When a child sets the robot's neck, it has to stay there. A small pad provides the friction, and I'd like you to design it.

The neck turns round a fixed ABS tongue, 2.0 mm thick, with a round rim of radius 3.6 mm from the pivot. The pad travels with the neck in a slot that is 3.6 mm wide and 2.2 mm across, and whose floor lies 5.3 mm from the pivot. The slot is closed on both sides once the neck is assembled. Ahead of the pad and behind it, the neck stops 0.7 mm short of the rim. The neck swings 38 degrees forward and 53 back.

Weight asks for 12 mN m at worst. Aim for about three times that, because the mouldings scatter by around 0.1 mm and the friction must not vanish. A child should still move the head, 27 mm above the pivot, with less than 3 N. We need 200,000 a year; the pad is never serviced.

Between rim and slot floor there is 1.7 mm. A hard pad would lose its grip with 0.1 mm of scatter, so the pad must be soft and well squeezed. I make it 2.2 mm deep in the middle, which squeezes it by 0.5 mm, nearly a quarter. A tenth of a millimetre then changes the force by only a fifth, as long as the rubber has room to bulge.

The material is a TPE of 80 Shore A, injection moulded. With a modulus near 9 MPa, a pad as thick as the tongue would push with roughly 9 x 0.23 x 3.6 x 2.0 = 15 N if it could bulge freely. At a friction of 0.75 and 3.6 mm radius that would hold about 40 mN m, or 1.5 N at the head. Both figures need a test, as does creep over the years.

The face toward the tongue is hollow, so that the pad bears across its whole width and not on a line. At 2.0 mm thick it would have only 0.2 mm of room sideways to bulge, and that is too little: rubber changes its shape but hardly its volume. Such a pad has 8.54 x 2.0 = 17.1 mm³, and between rim and slot there is room for 6.68 x 2.2 = 14.7 mm³. The other 2.4 mm³ would have to squeeze out along the rim, so the push would be well above 15 N and the neck might be too stiff for a child.

I therefore make the pad 1.6 mm thick. It has 8.54 x 1.6 = 13.7 mm³, which fits even if rim and floor are 0.1 mm closer (13.9 mm³). The push is 9 x 0.23 x 3.6 x 1.6 = 12 N, which holds about 32 mN m, and up to a third more because the slot's ends keep the pad from spreading. That is still about three times what weight asks, and 1.2 to 1.6 N at the head. The slot shuts it in, so it needs no other hold.

CAD program (CadQuery, mm):

```python
"""Brake pad. 80 Shore A; its hollow face at x = 0 presses on the tongue, and it is squeezed by nearly a quarter."""

import cadquery as cq

BRAKE_THICK = 1.6  # thinner than the tongue, so that the squeezed rubber has room to bulge in its 2.2 mm slot
TONGUE_R = 3.6
BRAKE = (2.2, 3.6)
BRAKE_SQUEEZE = 0.5

hollow = TONGUE_R - BRAKE_SQUEEZE
u0, u1 = -BRAKE_SQUEEZE + 0.1, BRAKE[0]

result = (
    cq.Workplane("XY")
    .center((u0 + u1) / 2, 0)
    .rect(u1 - u0, BRAKE[1])
    .extrude(BRAKE_THICK / 2, both=True)
    .cut(
        cq.Workplane("XY")
        .center(-hollow, 0)
        .circle(hollow)
        .extrude(BRAKE_THICK, both=True)
    )
)
```
